This is the fan wheel of a floor robot's suction unit: about 500 Pa with the inlet shut and 1.6 l/s in use, at 11,000 rpm and 1 mNm. The datum is the flat plate below it, where air enters through a 26 mm eye on the axis. The housing's roof lies 11 mm above the plate, and two screw heads hang from it down to 9.4 mm, 7 mm off the axis. The spiral side wall comes no nearer than 27.8 mm. The motor's knurled 2 mm shaft points down through the roof and ends 2 mm above the plate; the wheel goes on from below. Seen from above it turns anticlockwise. The air has passed a filter, but some fine dust remains. 200,000 are made a year.

For pressure, ½ × 1.2 × v² = 500 Pa asks for a tip speed of 29 m/s, which at 11,000 rpm means 50 mm across. That leaves 2.8 mm to the nearest side wall.

Seven blades hang from a 1.6 mm disc, and the plate below serves as the second wall. The wheel is 7.8 mm high and sits 0.8 mm above the plate. That is close enough to limit leakage, and leaves another 0.8 mm under the screw heads. The blades start at 10.4 mm radius, inside the eye's edge, and lean backward to 24.6 mm, which keeps the motor's load down when the flow rises.

A 6 mm hub has a blind bore of 1.98 mm, 6.6 mm deep. It bottoms on the shaft's end, and so sets both gaps. The press is light, as the shaft's knurl carries the torque.

The rim's own pull is only about 1 MPa, so ABS is strong enough. With an open underside the wheel moulds in two halves without slides; the blades thin toward their free edges for draft.

The part in CadQuery (millimetres):

```python
"""Impeller. Backward-curved blades hang from a disc; it turns anticlockwise, seen from above.
Its origin lies on the axis at the blades' free edges, 0.8 mm above the plate.
impeller_z and scroll_z are heights above the floor that the robot stands on, where the plate's top lies at 20."""

import math
import cadquery as cq


def polar(r, angle, about=(0, 0)):
    return about[0] + r * math.cos(math.radians(angle)), about[1] + r * math.sin(math.radians(angle))


wall, thin_wall, rib = 2, 1.6, 1.2
wall_draft, rib_draft = 1, 0.6
lead_in = 0.3
shaft_d = 2
light_press_fit = 0.02
hub_floor = 1
impeller_d, impeller_z, impeller_h, blades, eye_d = 50, 20.8, 7.8, 7, 26
scroll_z = 31
fan_shaft_l = 11


def slope(rise, lean=wall_draft):
    return abs(rise) * math.tan(math.radians(lean))


disc_z, r0, r1 = impeller_h - thin_wall, eye_d / 2 - 2, impeller_d / 2 - 1
shaft_end_z = scroll_z + wall - fan_shaft_l - impeller_z
hub_end_z = shaft_end_z - hub_floor
bore_r = (shaft_d - light_press_fit) / 2

# disc, hub and bore in one section
body = (
    cq.Workplane("XZ")
    .polyline([
        (0, hub_end_z),
        (3 - slope(disc_z - hub_end_z, 3), hub_end_z),
        (3, disc_z),
        (impeller_d / 2, disc_z),
        (impeller_d / 2 - slope(thin_wall, rib_draft), impeller_h),
        (bore_r + lead_in, impeller_h),
        (bore_r, impeller_h - lead_in),
        (bore_r, shaft_end_z),  # it bottoms on the shaft's end
        (0, shaft_end_z),
    ])
    .close()
    .revolve(360, (0, 0), (0, 1))
)

# the blade's centre line, at its root on the disc
arc = cq.Edge.makeThreePointArc(
    cq.Vector(*polar(r0, 0), disc_z),
    cq.Vector(*polar((r0 + r1) / 2, -26), disc_z),
    cq.Vector(*polar(r1, -44), disc_z),
)
arc_r = arc.radius()
root = rib / 2 + 0.05
tip = root - slope(disc_z, 1.2)


def across(t):
    """A workplane across the blade: x points away from the arc's centre, y up."""
    point = arc.positionAt(t)
    return cq.Workplane(cq.Plane(origin=point, xDir=point - arc.arcCenter(), normal=arc.tangentAt(t)))


half_section = [(0, 0), (root, 0), (tip, -disc_z), (0, -disc_z)]
blade = (
    across(0)
    .polyline([(-root, 0), (root, 0), (tip, -disc_z), (-tip, -disc_z)])
    .close()
    .revolve(math.degrees(arc.Length() / arc_r), (-arc_r, 0), (-arc_r, -1))
)
# rounded ends
blade = blade.union(across(0).polyline(half_section).close().revolve(180, (0, 0), (0, 1)))
blade = blade.union(across(1).polyline(half_section).close().revolve(180, (0, 0), (0, -1)))

for k in range(blades):
    body = body.union(blade.rotate((0, 0, 0), (0, 0, 1), 360 * k / blades))

result = body
```
